This is the frame of an optical encoder on the back of a servo motor. Measure from its mounting face, rearward positive.

It mounts in a 24 mm bore and on four M3 threads at 30.5 mm radius, 45°. Inside turn two 8 x 16 x 5 bearings, from 3 to 8 and from 8.9 to 13.9, with a wave washer between. They are bonded in, not pressed. The glass disc, 39 mm across, has its lower face at 18. A glass reticle, 12 x 4.5 x 0.7 mm, must stand 0.2 mm under it at 16.5 mm radius, -90°. Beneath that lies a detector board with its underside at 14.8, held by two M2 screws at 22.5 mm radius, 40° either side. A 54 mm dust ring stands at 13; three M2.5 screws come down through it at 23.5 mm radius, from 90°.

Everything stays inside 75 mm across. Temperatures pass 100 °C. Quantity: 20,000 a year.

The optical gap is only 0.2 mm, so the heights that set it are machined from one reference. The body is die-cast A380. Its 23.98 mm spigot, the four feet and the bearing bore are turned in one chucking; the reticle's posts are then milled to 17.1 mm from the feet. With 0.7 mm of glass on top, the gap comes out at 0.2 mm.

The bore is 16.025 mm, which leaves a thin film for the adhesive, and ends in a lip against which the rear bearing stops.

A 3 mm plate carries the optics, with a rim 1 mm high that centres the dust ring. The two posts are 2.5 mm thick and 9 mm apart. They also locate the detector board, which drops over them onto two cast pads. Bosses under the plate lengthen the threads for the M2.5 screws. The feet run up to the rim, so the mounting screws are reached from behind.

The model, in FreeCAD:

```python
"""Encoder housing."""

import math
import FreeCAD as App
import Part
from FreeCAD import Vector

STOCK, LEAD_IN = 0.5, 0.5
DRAFT_IN = 1.5
ENCODER_BEARING = (8, 16, 5)
ENCODER_WAVE = (15.6, 12.8, 0.2, 0.9)
BOND_GAP = 0.025
SPIGOT_FIT = 0.02
ENCODER_PILOT, ENCODER_SPIGOT, ENCODER_D, ENCODER_PLATE_Z, ENCODER_FLOOR, ENCODER_RIM = 24, 3, 57.5, 10, 13, 14
FOOT_R, FOOT_D, FOOT_ANGLE = 30.5, 8, 45
ENCODER_BEARING_Z, ENCODER_LIP_D, ENCODER_HUB_TOP = 3, 13, 15.4
ENCODER_SEAT_END = ENCODER_BEARING_Z + 2 * ENCODER_BEARING[2] + ENCODER_WAVE[3]
DISC_Z = 18
TRACK_R = 16.5
RETICLE = (12, 4.5, 0.7)
RETICLE_GAP = 0.2
POST_D = 2.5
POST_PITCH = 9
DUST_D = 54
DUST_SCREW_R = 23.5
DUST_ANGLE = 90
EMITTER_ANGLE = -90
DETECTOR_Z = 14.8
DETECTOR_SCREW_R, DETECTOR_SCREW_ANGLE = 22.5, 40


def tan(angle):
    return math.tan(math.radians(angle))


def polar(radius, angle):
    return radius * math.cos(math.radians(angle)), radius * math.sin(math.radians(angle))


def circle_of(radius, count, start=0):
    return [polar(radius, start + 360 * k / count) for k in range(count)]


def turned(points, angle):
    (c, s) = polar(1, angle)
    return [(x * c - y * s, x * s + y * c) for x, y in points]


def section(profile):
    """A half section through (diameter, z), to revolve about z."""
    points = [Vector(d / 2, 0, z) for d, z in profile]
    return Part.Face(Part.makePolygon(points + points[:1]))


def revolved(profile):
    return section(profile).revolve(Vector(0, 0, 0), Vector(0, 0, 1), 360)


def cored(d, z0, z1, draft, point=(0, 0)):
    """A round taper that is d across at z0 and narrows toward z1."""
    height = abs(z1 - z0)
    return Part.makeCone(d / 2, d / 2 - height * tan(draft), height, Vector(*point, z0), Vector(0, 0, 1 if z1 > z0 else -1))


def hole(radius, depth, point, z):
    """A round hole that goes down from z."""
    return Part.makeCylinder(radius, depth, Vector(*point, z), Vector(0, 0, -1))


FOOT_POINTS = circle_of(FOOT_R, 4, FOOT_ANGLE)
DUST_POINTS = circle_of(DUST_SCREW_R, 3, DUST_ANGLE)
DETECTOR_POINTS = [polar(DETECTOR_SCREW_R, EMITTER_ANGLE + side * DETECTOR_SCREW_ANGLE) for side in (-1, 1)]
POST_POINTS = turned([(TRACK_R, side * POST_PITCH / 2) for side in (-1, 1)], EMITTER_ANGLE)
ENCODER_OUTSIDE = [(ENCODER_PILOT - SPIGOT_FIT - 2 * LEAD_IN, -ENCODER_SPIGOT), (ENCODER_PILOT - SPIGOT_FIT, LEAD_IN - ENCODER_SPIGOT),
                   (ENCODER_PILOT - SPIGOT_FIT, 0), (2 * FOOT_R + FOOT_D + 2, 0)]
ENCODER_BORE = [(ENCODER_BEARING[1] + 2 * LEAD_IN, -ENCODER_SPIGOT), (ENCODER_BEARING[1] + BOND_GAP, LEAD_IN - ENCODER_SPIGOT),
                (ENCODER_BEARING[1] + BOND_GAP, ENCODER_SEAT_END), (ENCODER_LIP_D, ENCODER_SEAT_END), (ENCODER_LIP_D, ENCODER_HUB_TOP + 1)]
FOOT_HOLE, POST_TOP = 3.6, DISC_Z - RETICLE_GAP - RETICLE[2]


def encoder_casting():
    seat, lip, nose = ENCODER_BEARING[1] - 2 * STOCK, ENCODER_LIP_D - 2 * STOCK, -ENCODER_SPIGOT - STOCK
    # Hub, and the plate with a rim that centres the dust ring
    casting = revolved([(seat + 0.5, nose), (ENCODER_PILOT + 1.5 * STOCK, nose), (ENCODER_PILOT + 2, ENCODER_PLATE_Z), (ENCODER_D - 0.5, ENCODER_PLATE_Z),
                        (ENCODER_D, ENCODER_RIM), (DUST_D + 0.5, ENCODER_RIM), (DUST_D + 0.2, ENCODER_FLOOR), (21, ENCODER_FLOOR), (20.5, ENCODER_HUB_TOP),
                        (lip, ENCODER_HUB_TOP), (lip + 0.3, ENCODER_SEAT_END - STOCK), (seat - 0.8, ENCODER_SEAT_END - STOCK)])
    corner = [e for e in casting.Edges if isinstance(e.Curve, Part.Circle)
              and abs(e.Curve.Radius - (ENCODER_PILOT + 2) / 2) < 1e-4 and abs(e.Curve.Center.z - ENCODER_PLATE_Z) < 1e-4]
    casting = casting.makeFillet(1.5, corner)
    casting = casting.multiFuse([cored(FOOT_D, ENCODER_RIM, -STOCK, DRAFT_IN, p) for p in FOOT_POINTS]).removeSplitter()
    recess = cored(DUST_D + 0.5, ENCODER_RIM, ENCODER_FLOOR, 8).cut(Part.makeCylinder(FOOT_R - FOOT_D, ENCODER_RIM))
    casting = casting.cut(recess).removeSplitter()
    # Pads for the detector board, two posts that locate it and carry the reticle, and bosses under the plate for the M2.5 screws
    posts = [cored(POST_D, ENCODER_FLOOR, POST_TOP + STOCK, DRAFT_IN, p) for p in POST_POINTS]
    pads = [cored(5.4, ENCODER_FLOOR, DETECTOR_Z, 6, p) for p in DETECTOR_POINTS]
    bosses = [cored(6.4, ENCODER_PLATE_Z, ENCODER_PLATE_Z - 3, 4, p) for p in DUST_POINTS]
    return casting.multiFuse(posts + pads + bosses).removeSplitter()


housing = encoder_casting()
housing = housing.cut(revolved([*ENCODER_BORE[::-1], *ENCODER_OUTSIDE, (ENCODER_OUTSIDE[-1][0], -ENCODER_SPIGOT - 1),
                                (0, -ENCODER_SPIGOT - 1), (0, ENCODER_BORE[-1][1])]))
housing = housing.cut(Part.makeBox(ENCODER_D, ENCODER_D, 2 * STOCK, Vector(-ENCODER_D / 2, -ENCODER_D / 2, POST_TOP)))
holes = [hole(FOOT_HOLE / 2, ENCODER_RIM, p, ENCODER_RIM) for p in FOOT_POINTS]
holes += [hole(2.5 / 2, ENCODER_FLOOR - ENCODER_PLATE_Z + 4, p, ENCODER_FLOOR) for p in DUST_POINTS]
holes += [hole(2 / 2, DETECTOR_Z - ENCODER_PLATE_Z + 1, p, DETECTOR_Z) for p in DETECTOR_POINTS]
housing = housing.cut(holes).removeSplitter()

result = housing
Part.show(result)
```
